Customers print their own wording for our three-position panel switch, so the plate that carries it must come out from the front with a screwdriver, once the handle is off. It is used indoors.

The plate lies in a black plastic frame, in a recess 42.6 mm square with 2.5 mm corner radii. At the middle of the top and bottom edges the frame has a springy lip, 14 mm long. Its front edge is bevelled over the middle 7 mm, so that what is pushed in there spreads it. The lips stand 42.6 mm apart, their undersides are 0.4 mm above the seat, and the space behind them is 43.3 mm across.

A collar 17.6 mm in diameter stands in the centre of the recess. It has a 7 mm gap at the bottom, and a 5 mm wide groove for the blade runs under the plate there, from 6 to 18 mm below the centre. The handle turns at least 1.7 mm above the seat.

Please plan for 100,000 a year.

This is a flat plate that must snap in, lie still and come out again, with wording that changes by customer. Blanked aluminium sheet suits that: one tool cuts every plate, and only the print differs.

The sheet is 0.3 mm thick, which leaves 0.1 mm under the lips. The plate is 42.4 mm square, 0.1 mm clear of the recess on each side. Two tabs, 6 mm wide, bring it to 43.1 mm from top to bottom. Each therefore reaches 0.25 mm under its lip, and the frame's rim has to give only that much. Behind the lips 0.1 mm remains at each end.

The 18 mm centre hole clears the collar by 0.2 mm all round. Below it, a 7 mm wide notch runs out to 10.6 mm from the centre. It opens the frame's groove, so that a blade can get under the edge and lift the plate.

The model, in OpenSCAD:

```openscad
// Legend.

$fn = 96;

CORNER = 0.5;
LEGEND = 42.4;
LEGEND_R = 2.5;
LEGEND_T = 0.3;
LEGEND_HOLE = 18;
LEGEND_NOTCH_W = 7;
LEGEND_NOTCH_R = 10.6;
TAB_W = 6;
TAB_L = 0.35;
eps = 0.01;

// A rectangle between limits.
module span(x0, x1, y0, y1) {
    translate([x0, y0])
        square([x1 - x0, y1 - y0]);
}

module rounded_rectangle(w, h, r) {
    offset(r = r)
        square([w - 2 * r, h - 2 * r], center = true);
}

// with a notch to prise it out
module hole() {
    offset(r = -CORNER) offset(delta = CORNER)
        offset(r = CORNER) offset(delta = -CORNER)
            union() {
                intersection() {
                    circle(LEGEND_NOTCH_R);
                    span(-LEGEND_NOTCH_W / 2, LEGEND_NOTCH_W / 2, -LEGEND, 0);
                }
                circle(LEGEND_HOLE / 2);
            }
}

module legend() {
    difference() {
        linear_extrude(LEGEND_T) {
            rounded_rectangle(LEGEND, LEGEND, LEGEND_R);
            rounded_rectangle(TAB_W, LEGEND + 2 * TAB_L, 0.3);
        }
        translate([0, 0, -eps])
            linear_extrude(LEGEND_T + 2 * eps)
                hole();
    }
}

legend();
```
